Four of these join the landing legs of a cargo drone to its frame: 400 a year. The leg must be replaceable from below without opening the body.

Datum: underside of the floor plate on the post's axis; z up, y outboard.

- Floor: 1.52 mm thick, with a 16.2 mm hole for the post and a hole for a 3 mm dowel at y = −11.
- Deck: underside at z = 110, with a hole for an M6 screw from above.
- Skin: a 29 mm hole below the floor.
- Leg socket: its axis passes through y = −3 at z = 0 and splays outboard by 18°. Its flat end, 26 mm across, lies 17 mm down that axis. It is held by an M8 screw on the axis and clocked by a 3 mm dowel 9.5 mm from it, along x.
- Landing load: 500 N upward at the foot, at y = 95.

The leg puts 500 × 95 = 48 N m into the post. One thin floor sheet can't hold that, so the post runs on up to the deck, and the two sheets share it as a pair of forces of about 430 N, 110 mm apart.

The moment falls towards the deck, so the shank tapers from 16 mm at the floor to 12 mm at z = 45 and stays parallel above. The start of the 12 mm length is the worst place: 430 × 65 = 28 N m on 170 mm³, or about 165 MPa. That leads me to 7075-T6.

The part is turned, with a deep centre in its top for the tailstock. Its 28 mm head passes the skin's hole and bears on the floor from below. The head's lower face is then cut at 18° on an angle plate, square to the leg, and tapped M8, 12 mm deep. Dowel holes in the head's two faces clock post and socket.

The part in CadQuery (millimetres):

```python
"""Leg post. Goes up through the floor to the deck, with y outward; its head carries the leg's socket."""

import math
import cadquery as cq

WALL = 2
BELLY_Z, CROWN_Z = 311, 453.5
PLATE = 1.52
FLOOR_TOP = BELLY_Z + WALL + 5
DECK_Z = CROWN_Z - WALL - 25
FLOOR_Z = FLOOR_TOP - PLATE
DOWEL_DEPTH = 8
PIN_SEAT = 2.98
LEG_Y = 169
LEG_SPLAY = math.radians(18)
LEG_SEAT = 17  # from the floor, along the leg
LEG_POST_Y = 172
LEG_HEAD = 28
LEG_SHANK = (16, 12)
LEG_POST_OUT = [(LEG_HEAD, -22), (LEG_HEAD, 0), (LEG_SHANK[0], 0), (LEG_SHANK[0], 4), (LEG_SHANK[1], 45), (LEG_SHANK[1], DECK_Z - FLOOR_Z)]
LEG_THREAD, POST_THREAD, POST_CENTRE, POST_PIN_R, SEAT_PIN_R = (12, 16.5), (13, 16.5), 6, 11, 9.5  # dowels clock the post and the socket
PITCH = {3: 0.5, 4: 0.7, 5: 0.8, 6: 1, 8: 1.25}  # metric coarse


def turned(outside):
    """A body of revolution about z."""
    points = [(d / 2, z) for d, z in outside] + [(0, outside[-1][1]), (0, outside[0][1])]
    return cq.Workplane("XZ").polyline(points).close().revolve(360, (0, 0, 0), (0, 1, 0))


def tap_hole(d, thread, drilled):
    """A blind tapped hole below z = 0, with its drill's point."""
    core = d - PITCH[d]
    return turned([(0.01, -drilled), (core, 0.3 * core - drilled), (core, -thread), (d, -thread), (d, 0)])


def centre_hole(z, deep):
    """For the tailstock, in an end that faces down."""
    return turned([(2 * deep * math.tan(math.radians(30)), z), (0.01, z + deep)])


SOCKET_SEAT = cq.Plane(
    origin=(0, LEG_Y - LEG_POST_Y + LEG_SEAT * math.sin(LEG_SPLAY), -LEG_SEAT * math.cos(LEG_SPLAY)),
    xDir=(1, 0, 0),
    normal=(0, math.sin(LEG_SPLAY), -math.cos(LEG_SPLAY)),
)  # on a leg post, with z down the leg
POST_TOP = (0, 0, LEG_POST_OUT[-1][1])

post = (
    turned(LEG_POST_OUT)
    .cut(cq.Workplane(SOCKET_SEAT).rect(2 * LEG_HEAD, 2 * LEG_HEAD).extrude(LEG_HEAD))
    .cut(tap_hole(8, *LEG_THREAD).val().moved(SOCKET_SEAT.location))
    .cut(cq.Workplane(SOCKET_SEAT).center(SEAT_PIN_R, 0).circle(PIN_SEAT / 2).extrude(-DOWEL_DEPTH))
    .cut(cq.Workplane("XY").center(0, -POST_PIN_R).circle(PIN_SEAT / 2).extrude(-LEG_HEAD))
    .cut(tap_hole(6, *POST_THREAD).translate(POST_TOP))
    .cut(centre_hole(0, POST_CENTRE).rotate((0, 0, 0), (1, 0, 0), 180).translate(POST_TOP))
)

result = post
```
